- Axle for a guide roller at the foot of a stacker's inner mast.
- It stands inside a steel channel, S355, 98 mm between flanges, with a 16 mm web. Datum: the web's inner face. A 24.25 hole through the web marks the axis.
- Roller: inner race with a 40 bore, 26 long; the tread's middle lies 15.5 mm out from the race's inner face.
- Shim rings, 40 x 50, set the side play. The race's inner face must be able to sit anywhere from 34 to 38 mm off the web.
- A plastic side pad lies on the race's outer end, held by a peg 10.08 across and 12 long on the axis.
- Load: up to 23 kN across the axis, from front or rear.
- Roller and pad are replaced when worn; the mast is not.
- Yearly need: 400.

This is a short cantilever. With all the shims in, the load acts 53.5 mm from the web: 23 kN x 53.5 mm = 1.23 kN·m. On a 50 mm body that is 100 MPa, so S355 will do, and it welds to the channel.

The stub is turned. A root 24 across and 10 long drops into the web's hole and places it for welding. The 50 body ends in a shoulder at 34 mm, where the roller sits with no shims; up to 4 mm of them move it out.

The seat is 40.01 across, a light press that a puller can undo. It is 25.5 long, half a millimetre less than the race, so the pad always bears on the race and never on the stub. A hole 10 across and 14 deep in the end grips the pad's peg at every shim setting. The seat is masked when the mast is painted.

The part in CadQuery (millimetres):

```python
"""Foot stub."""

import cadquery as cq

RAIL_W = 50
RAIL_WALL = 16
RAIL_GAP = 3
OUTER_X = 378
INNER_X = OUTER_X - 2 * RAIL_W - RAIL_GAP
ROLLER_W = 33
ROLLER_BORE = 40
RACE_W = 26
SHIM_T, ROLLER_SHIMS = 1, 2  # behind each roller lie 0 to 4 mm of shims, 1 and 0.5 thick, which set the side play
SIDE_PAD_PROUD = 1.5
SIDE_PLAY = 0.5
STUB_L = RACE_W - 0.5
PEG_D = 10
PEG_L = 12
ROLLER_REACH = RAIL_WALL + SIDE_PLAY + SIDE_PAD_PROUD + ROLLER_W + ROLLER_SHIMS * SHIM_T  # from the back of a roller's track to its stub's shoulder
FOOT_ROLLER_X = OUTER_X - ROLLER_REACH


def blind_hole(d, z, depth):
    """It ends in the drill's point."""
    return (
        cq.Workplane("XZ")
        .polyline([(0, z), (d / 2, z), (d / 2, z - depth), (0, z - depth - 0.3 * d)])
        .close()
        .revolve(360, (0, 0, 0), (0, 1, 0))
    )


def roller_stub(z, *root):
    """From its root to a shoulder at z. Shims and roller are pushed on, and the side pad's peg into its end; a puller takes them off again."""
    end = z + STUB_L
    r = (ROLLER_BORE + 0.01) / 2
    return (
        cq.Workplane("XZ")
        .polyline([*root, (25, z - 0.5), (24.5, z), (r, z), (r, end - 1), (r - 1, end), (0, end)])
        .close()
        .revolve(360, (0, 0, 0), (0, 1, 0))
        .cut(blind_hole(PEG_D, end, PEG_L + 2))
    )


result = roller_stub(FOOT_ROLLER_X - INNER_X - RAIL_WALL, (0, -10), (11, -10), (12, -9), (12, 0), (25, 0))
```
